Each arm of a six-rotor drone plugs into a socket on the body. This piece carries that socket and passes the arm's load into the frame.

Distances are radii from the aircraft's axis, in mm.

- Two split clamps, 8 thick and bored 60.2, hold it at 171 and 223.
- The socket's sleeve, 57.7 in diameter, enters its outer end by 44; the socket's flange stops against that end at 373.
- A 3 mm pin through the sleeve, at 334, sets the socket's angle. A 3 mm dowel in the outer clamp, straight below, sets the piece's own.
- Seen along the arm, pin and dowel lie 131° apart, clockwise on three arms and anticlockwise on three.
- A body shell's stub, 60.4 inside, is bonded round the outer end.
- Two 5 mm power leads and a signal pair run through it.
- Load: 196 N upward at 875.

The yearly need is 300.

Between clamp and socket this is a beam in bending, with cables inside, so a round tube suits it. The clamp bore and the sleeve leave room for 60 mm outside and a 1 mm wall, with glue round both.

The moment is greatest at the outer clamp: 196 N x 648 mm = 127 N m. Over a section modulus of 2,689 mm³ that is 47 MPa. Tripled at the edge of the dowel hole it is still about 142, against a yield of 276 for 6061-T6.

The tube is sawn 208 long. It starts at radius 165, 2 mm inside the inner clamp's face, and ends at the socket's flange. One jig drills three 3.1 mm holes: one for the socket's pin, 39 from the outer end, and two for the dowel, 131° to either side of it. Only one dowel hole is used on any arm, but with both drilled the same tube serves either hand and can't be mixed up in the store.

The part in OpenSCAD (millimetres):

```openscad
// Root tube. z = 0 is its inner end, at radius 165 from the aircraft's axis, and z runs outward; the socket's pin is on +x.

$fn = 192;
eps = 0.01;

CANT = 4;  // each arm is rolled so that its thrust adds to its yaw torque
PIN_HOLE = 3.1;
STUB_END = 373;
TUBE_D = 60;
TUBE_WALL = 1;
ROOT_START = 165;
CLAMP_AT = [171, 223];
SLEEVE = 44;
CARRIER_T = 6;
CARRIER_STOP = 2;
JACK_SEAT = CARRIER_STOP - SLEEVE;
SOCKET_PIN_Z = JACK_SEAT + CARRIER_T / 2;
KEY_ANGLE = 45;

module tube(d, wall, length) {
    linear_extrude(length)
        difference() {
            circle(d / 2);
            circle(d / 2 - wall);
        }
}

// A place on a round piece; its z points outward.
module radial(angle, radius, z) {
    rotate([0, 0, angle])
        translate([radius, 0, z])
            rotate([0, 90, 0])
                children();
}

module pin_hole() {
    depth = 3 * TUBE_WALL;
    translate([0, 0, -depth])
        cylinder(d = PIN_HOLE, h = depth + eps);
}

ROOT_TUBE_L = STUB_END - ROOT_START;

difference() {
    tube(TUBE_D, TUBE_WALL, ROOT_TUBE_L);

    // the socket's pin, and the clamp's dowel for either hand: that one sets the cant
    radial(0, TUBE_D / 2, ROOT_TUBE_L + SOCKET_PIN_Z)
        pin_hole();
    for (hand = [1, -1])
        radial(180 + hand * (KEY_ANGLE + CANT), TUBE_D / 2, CLAMP_AT[1] - ROOT_START)
            pin_hole();
}
```
